A racing quadcopter has a thin plastic fin standing along each side of its roof. This part ties one fin to the roof's edge, and the same part should serve left and right.

The datum is the corner where the roof's flat underside meets the fin's upright inner face, midway along the part.

- Two M2.5 screws come down through the 1.6 mm roof, 2.7 mm in from the fin's face and 12.5 mm either side of the middle. They reach 4.4 mm below the roof.
- Two M2 screws come in through the fin, 2.8 mm below the roof and 18 mm either side of the middle. They reach 4 mm past its face.
- The battery pack passes 8.5 mm in from the fin's face. The arms' fixings begin 43 mm from the middle.
- If the aircraft tips over, the fin's edge may take 4 N sideways, 32 mm above its screws.
- Dealers remove fins often, so the threads must last. 6,000 a year.

Four small threads that are undone often want metal, and two flat faces at right angles are what square bar already has. I saw 44 mm of 6 mm aluminium bar, drill and tap it in a jig, and anodise it with the threads plugged. It stays 2.5 mm clear of the pack.

The tip-over load turns the fin with 4 x 32 = 128 N mm. The bar's face can only push back, so the two M2 screws take all the pull. Pushed outward, the fin bears on the bar's lower edge, 3.2 mm below the screws, and pulls on them with 4 x (32 + 3.2) / 3.2 = 44 N. The fin is that high only behind its rear screw, which may take nearly all of it. A steel M2 screw holds some hundreds of newtons, and its 4 mm of thread in aluminium no less.

The M2.5 and M2 holes cross at right angles, so they must not meet. Their axes are 5.5 mm apart along the bar, which leaves 3.25 mm of metal between them. The outer holes stand 4 mm from the ends. All four are tapped right through, which spares blind depths. The pattern is symmetrical about the middle, so the bracket turned end for end fits the other side.

The part in CadQuery (millimetres):

```python
"""Fin bracket. Square bar along y, its top on z = 0 and the fin's face on x = 0."""

import cadquery as cq

ROOF_Z = 39.5
M2 = 2
M25 = 2.5
TOP_HALF = 26
FIN_SCREW_Y = 18
FIN_SCREW_Z = 36.7
BAR = 6  # width of the square bar
BRACKET_L, BRACKET_SCREW_X, BRACKET_SCREW_Y = 44, 23.3, 12.5  # bracket's length
SIDES = (1, -1)

bracket = (
    cq.Workplane("XY")
    .box(BAR, BRACKET_L, BAR)
    .translate((-BAR / 2, 0, -BAR / 2))
)
bracket = (
    bracket.copyWorkplane(cq.Workplane("XY"))
    .pushPoints([(BRACKET_SCREW_X - TOP_HALF, s * BRACKET_SCREW_Y) for s in SIDES])
    .hole(M25)
)
bracket = (
    bracket.copyWorkplane(cq.Workplane("YZ"))
    .pushPoints([(s * FIN_SCREW_Y, FIN_SCREW_Z - ROOF_Z) for s in SIDES])
    .hole(M2)
)

result = bracket
```
